Please design the cover that closes the base of a 2.2 kg desk-top robot bust from below. The bust also stands on it.

Datum: the neck's axis on the desk, x to the side, y to the back, z up. The opening in the shell has these corners, the same on both sides: (0, -78.4), (54.1, -76.9), (60.1, -72.9), (89.9, -71.9), (89.9, 135.4). The cover seats upward at z = 7, against pads with M3 threads at x = ±84 and y = -62, 0 and 126. The shell's rim ends at z = 1 and must stay off the desk.

Four stick-on rubber feet, 12 mm across and 3 mm high, go at x = ±70, y = -60 and 120. The bust may rock onto two of them. Air has to enter the base through the front third, but no fingers. Dry rooms; 60 a year. Owners take it off for service.

The cover carries the bust's weight from the feet to the screws, so it is a structural plate, though a simple one. I print it flat in PLA, completely solid.

It is 4 mm thick. With 3 mm feet its top lies at the seat, 7 mm up, and the shell's rim hangs 1 mm clear of the desk. If the bust rocks onto two feet, each takes 11 N up to about 15 mm from a screw. That is 165 N·mm, or 5 MPa over a strip 12 mm wide.

The outline is 0.4 mm smaller than the opening all round, and a 0.5 mm chamfer on the upper edge leads it in. The six screw holes are 3.6 mm, which forgives some error in a 213 mm long print. Five slots of 70 × 3 mm near the front let air in and are too narrow for a finger. The plate is drawn with its length along x, as it lies on the printer.

CAD program (build123d, mm):

```python
"""Floor plate."""

from build123d import *

CUT = Mode.SUBTRACT
SLIDE = 0.2  # play at each side of a printed fit
CLEAR = {2: 2.4, 3: 3.4, 4: 4.5}  # holes for screws, ISO 273
LEAD_IN = 0.5
FOOT, FLOOR_THICK = (12, 3), 4
FLOOR_Z = FOOT[1] + FLOOR_THICK
FLOOR_PLAN = [(0, -78), (54, -76.5), (60, -72.5), (89.5, -71.5), (89.5, 135), (0, 135)]
FLOOR_SCREWS = [(x, y) for x in (-84, 84) for y in (-62, 0, 126)]
FLOOR_VENTS, FLOOR_VENT = range(-62, -25, 8), (70, 3)


def both(half):
    """A whole outline from the half that runs from the middle to the middle."""
    return [*half, *[(-x, v) for x, v in half[::-1] if x]]


def across(way, at):
    """The sketch plane square to x (y, z), y (x, z) or z (x, y)."""
    return {"x": Plane.YZ.offset(at), "y": Plane.XZ.offset(-at), "z": Plane.XY.offset(at)}[way]


def pad(way, profile, start, end, mode=Mode.ADD):
    """Extrudes an outline, or a sketch, along x, y or z."""
    with BuildSketch(across(way, start)) as section:
        add(profile) if isinstance(profile, (Sketch, Face)) else Polygon(*profile, align=None)
    extrude(section.sketch, amount=end - start, dir=getattr(Axis, way.upper()).direction, mode=mode)


def block(xs, ys, zs, mode=Mode.ADD):
    with Locations([tuple(sum(span) / 2 for span in (xs, ys, zs))]):
        Box(*(abs(b - a) for a, b in (xs, ys, zs)), mode=mode)


def span(size, middle=0):
    return middle - size / 2, middle + size / 2


def shifted(points, by, closed=False):
    """The line that runs beside these points, to their left."""
    points, out = [Vector(p) for p in points], []
    for k, p in enumerate(points):
        before = points[k - 1] if k or closed else 2 * p - points[1]
        after = points[(k + 1) % len(points)] if k + 1 < len(points) or closed else 2 * p - before
        a, b = (p - before).normalized(), (after - p).normalized()
        out.append(tuple(p + Vector(-a.Y - b.Y, a.X + b.X) * (by / (1 + a.dot(b))))[:2])
    return out


def plan(half, inset=0):
    """A closed outline from its left half, drawn in by inset."""
    return shifted(both(half), inset, closed=True)


def at(point, way, x_way=None):
    """A place whose z points along way."""
    return Plane(Vector(point), x_dir=x_way, z_dir=way).location


def bores(places, d, start, end, mode=CUT):
    """Holes, or bosses, along the z of each place."""
    add([Solid.make_cylinder(d / 2, end - start, Plane.XY.offset(start)).moved(place) for place in places], mode=mode)


def lengthwise(part):
    """Turns the part a quarter, so that its length lies along x, like the printer's bed: the brief's +y becomes -x."""
    with BuildPart() as turned_part:
        add(part, rotation=(0, 0, 90))
    return turned_part.part


Z = Vector(0, 0, 1)
FLOOR_FIXES = [at((*p, FLOOR_Z), -Z) for p in FLOOR_SCREWS]

with BuildPart() as plate:
    pad("z", plan(FLOOR_PLAN), FOOT[1], FLOOR_Z)
    chamfer(plate.edges().group_by(Axis.Z)[-1], LEAD_IN)
    for y in FLOOR_VENTS:
        block(span(FLOOR_VENT[0]), span(FLOOR_VENT[1], y), (0, FLOOR_Z), CUT)
    bores(FLOOR_FIXES, CLEAR[3] + SLIDE, 0, FLOOR_THICK)

result = lengthwise(plate.part)
```
